This is the foremost cover of a flooded fairing on an underwater vehicle. We need ten a year, and there is no money for a mould. Stations count forward from the pressure hull's flange, on the hull's axis.

The fairing behind ends at 187 mm, about 202 mm across, with a socket 190 mm in diameter and 16 mm deep, and four radial M4 screws at 179 mm, at 45° to the vertical. Carry its curve on towards 40 mm across at 317 mm. A sonar looks ahead along a line 76 mm below the axis; the fairing's tube for it, 78 mm outside, widens inside from 52 mm at 153 mm to 70 mm at 187 mm, where it stops, and its view, a 6 degree cone, must stay open. A probe's bracket, a level bar 60 mm high and 15 mm thick with its ends on a 136 mm circle, bolts up from behind against a face at 252 mm, with four M4 screws at ±61 mm across and ±12 mm up. The probe's 43 mm sleeve runs out through the tip. The bracket may also carry 1 kg. Air must escape when it dives.

A double-curved shell with a slanting cut where the sonar's tube meets the skin is costly to mill and needs a mould to lay up. At ten a year I print it in PA12 powder, then fill and paint it.

Ahead of the joint the shell thins to 4 mm, since water stands on both sides. The spigot is thicker, 6.75 mm, because it holds 6 mm brass inserts for the four joint screws. It is cut away below, where the fairing's sonar tube passes, and the nose carries the tube on from the seam at the same 70 mm bore.

Inside, a ring stands solid to the skin at 252 mm. A 6 mm deep recess, 0.25 mm larger in radius than the bracket, centres the probe, and the ring has depth for four more inserts. The sleeve gets a 43.5 mm hole. An 8 mm hole in the top lets the air out.

CAD program (FreeCAD, mm):

```python
"""Nose. z is the station, forward from the hull's flange; y is up."""

import math
import FreeCAD as App
import Part
from FreeCAD import Vector

PRINT_PLAY = 0.25  # on printed seats
HULL_R = 130
FOUR = range(45, 405, 90)
SONAR_DROP = 76
NOSE_LINE = ((HULL_R, 0), (126, 60), (118, 116), (105.5, 172), (87, 227), (76.5, 255), (63, 283), (52.5, 297), (34, 311), (20, 317))
CONE_WALL = 4
NOSE_SEAM, NOSE_LAP, NOSE_SOCKET_R, NOSE_BORE_R = 187, 16, 95, 88
LEDGE_Z, LEDGE_R, LEDGE_RECESS = 252, 57, 6
SCOOP_Z, SCOOP_R = 153, 39  # the sonar looks ahead through this tube
SCOOP_BORE_R = 35  # well clear of the 6 degree beam
DRAIN_D = 8  # flood and vent holes
SLEEVE_R = 21.5
BRACKET_R = 68
BRACKET_SCREW = (61, 12)
SIDES = (1, -1)  # port, starboard


def axial(z, points, way=1):
    return [(Vector(x, y, z), Vector(0, 0, way)) for x, y in points]


def radial(r, z, angles):
    seats = []
    for a in angles:
        out = Vector(math.cos(math.radians(a)), math.sin(math.radians(a)), 0)
        seats.append((out * r + Vector(0, 0, z), out))
    return seats


def drill(seats, d, depth, above=0.2):
    """The cutters for a set of holes, each running against its seat's out."""
    return [Part.makeCylinder(d / 2, depth + above, at + out * above, out * -1) for at, out in seats]


def make_round(outer):
    """The solid of revolution inside a profile that runs along +z."""
    profile = [(0, outer[0][1]), *outer, (0, outer[-1][1])]
    points = [Vector(r, 0, z) for r, z in profile]
    face = Part.Face(Part.makePolygon(points + points[:1]))
    return face.revolve(Vector(0, 0, 0), Vector(0, 0, 1), 360)


def skin(line, wall=0):
    """The body inside a fairing's outline, less a wall."""
    curve = Part.BSplineCurve()
    curve.interpolate(
        Points=[Vector(r, 0, z) for r, z in line],
        InitialTangent=Vector(0, 0, 1),
        FinalTangent=Vector(-1, 0, 0.3),
    )
    if wall:
        outline = curve.toShape()
        inside = []
        for k in range(21):
            u = curve.parameterAtDistance(outline.Length * k / 20, curve.FirstParameter)
            t = outline.tangentAt(u)
            inside.append(outline.valueAt(u) + Vector(-t.z, 0, t.x) * wall)
        curve = Part.BSplineCurve()
        curve.interpolate(inside)
    start, end = curve.StartPoint, curve.EndPoint
    rest = Part.makePolygon([end, Vector(0, 0, end.z), Vector(0, 0, 0), start])
    face = Part.Face(Part.Wire([curve.toShape()] + rest.Edges))
    return face.revolve(Vector(0, 0, 0), Vector(0, 0, 1), 360)


def cone(line, seam, end, lap, socket_r, room):
    """A fairing's cone with its spigot; room limits the hollow inside."""
    r = socket_r - PRINT_PLAY
    shell = skin(line).common(Part.makeCylinder(HULL_R + 5, end - seam, Vector(0, 0, seam)))
    spigot = make_round([(r - 0.8, seam - lap), (r, seam - lap + 0.8), (r, seam)])
    hollow = skin(line, CONE_WALL).common(make_round(room))
    return shell.fuse(spigot).removeSplitter().cut(hollow)


def scoop(r, start=SCOOP_Z, length=200):
    return Part.makeCylinder(r, length, Vector(0, -SONAR_DROP, start))


end, step = NOSE_LINE[-1][1], LEDGE_Z - LEDGE_RECESS
room = [(NOSE_BORE_R, NOSE_SEAM - NOSE_LAP), (NOSE_BORE_R, step), (BRACKET_R + PRINT_PLAY, step), (BRACKET_R + PRINT_PLAY, LEDGE_Z), (LEDGE_R, LEDGE_Z), (LEDGE_R, end)]
nose = cone(NOSE_LINE, NOSE_SEAM, end + 1, NOSE_LAP, NOSE_SOCKET_R, room)
# the spigot passes the fore fairing's part of the tube
nose = nose.cut(scoop(SCOOP_R + 0.3, SCOOP_Z, NOSE_SEAM - SCOOP_Z))
tube = scoop(SCOOP_R, NOSE_SEAM).common(skin(NOSE_LINE, CONE_WALL / 2))
nose = nose.fuse(tube).removeSplitter()
nose = nose.cut(scoop(SCOOP_BORE_R))
nose = nose.cut(Part.makeCylinder(SLEEVE_R + PRINT_PLAY, 100, Vector(0, 0, LEDGE_Z)))

NOSE_INSERTS = radial(NOSE_SOCKET_R - 2 * PRINT_PLAY + 1, NOSE_SEAM - NOSE_LAP / 2, FOUR)
BRACKET_POINTS = [(i * BRACKET_SCREW[0], j * BRACKET_SCREW[1]) for i in SIDES for j in SIDES]
holes = drill(NOSE_INSERTS, 5, 9)
holes += drill(axial(LEDGE_Z, BRACKET_POINTS, -1), 5, 8)
holes += drill(radial(HULL_R, 215, (90,)), DRAIN_D, 50)
nose = nose.cut(holes)

result = nose.removeSplitter()
Part.show(result)
```
